A cornice runs round the front and both sides of a tall cabinet's roof. This is the left side's length; the profile chosen here also serves the front.

- Side of the cabinet: flat, 380 from front to back, its top level with the roof. It is solid wood with upright grain, and shrinks front to back by about 1%.
- Front length: meets this one at the front corner, on a 45° plane through that corner.
- The rear end is flush with the cabinet's back.
- Door hangers below the front length rise to 72.5 below the roof and stand 35 out from the case. The cornice should reach out as far as they do.
- It carries no load.
- 300 a year.

One section along the whole length suits the moulder, so the profile is run in mahogany and then cut to length.

It is 70 high, which keeps the front length above the hangers, and 35 out at the top, level with their faces. From below, the section has a 7 flat, a 9 radius, a 6 band, a hollow of radius 45 and a 12 cap with its edges rounded to 4.

The back face is 380 long. The front end is mitred at 45°, so the outer edge runs on to 415; the rear end is square.

Its grain lies across that of the cabinet's side, so it must not be glued along its full length. The band gives a flat place for two pins, set close together near the middle, and glue belongs only at the front corner.

The part in FreeCAD (millimetres):

```python
"""Crown left."""

import math

import FreeCAD as App
import Part
from FreeCAD import Vector

HUTCH_D = 380
CROWN_H, CROWN_OUT = 70, 35
CROWN_FILLET, CROWN_BEAD, CROWN_BAND, CROWN_COVE, CROWN_CAP, CROWN_LIP = 7, 9, 6, 45, 12, 6
CORNER_R = 4
length = HUTCH_D

bead, cap = CROWN_FILLET + CROWN_BEAD, CROWN_H - CROWN_CAP


def point(y, z):
    return Vector(-length / 2, y, z)


bead_start = point(-CROWN_FILLET, CROWN_FILLET)
bead_mid = point(
    -CROWN_FILLET - CROWN_BEAD * math.sqrt(0.5),
    bead - CROWN_BEAD * math.sqrt(0.5),
)
bead_end = point(-bead, bead)

cove_start = point(-bead, bead + CROWN_BAND)
cove_end = point(CROWN_LIP - CROWN_OUT, cap)
chord = cove_end - cove_start
sagitta = CROWN_COVE - math.sqrt(CROWN_COVE**2 - (chord.Length / 2) ** 2)
inward = chord.cross(Vector(1, 0, 0)).normalize()
cove_mid = (cove_start + cove_end) * 0.5 + inward * sagitta

outline = Part.makePolygon([
    cove_end,
    point(-CROWN_OUT, cap),
    point(-CROWN_OUT, CROWN_H),
    point(0, CROWN_H),
    point(0, 0),
    point(-CROWN_FILLET, 0),
    bead_start,
])
profile = Part.Wire(outline.Edges + [
    Part.Arc(bead_start, bead_mid, bead_end).toShape(),
    Part.LineSegment(bead_end, cove_start).toShape(),
    Part.Arc(cove_start, cove_mid, cove_end).toShape(),
])
crown = Part.Face(profile).extrude(Vector(length + CROWN_H, 0, 0))

front_edges = [
    e for e in crown.Edges
    if e.BoundBox.XLength > 1 and all(abs(v.Y + CROWN_OUT) < 1e-5 for v in e.Vertexes)
]
crown = crown.makeFillet(CORNER_R, front_edges)

mitre = Part.Face(Part.makePolygon([
    Vector(length / 2, 0, 0),
    Vector(length / 2 + CROWN_H, -CROWN_H, 0),
    Vector(length / 2 + CROWN_H, 0, 0),
    Vector(length / 2, 0, 0),
])).extrude(Vector(0, 0, CROWN_H))

result = crown.cut(mitre)
Part.show(result)
```
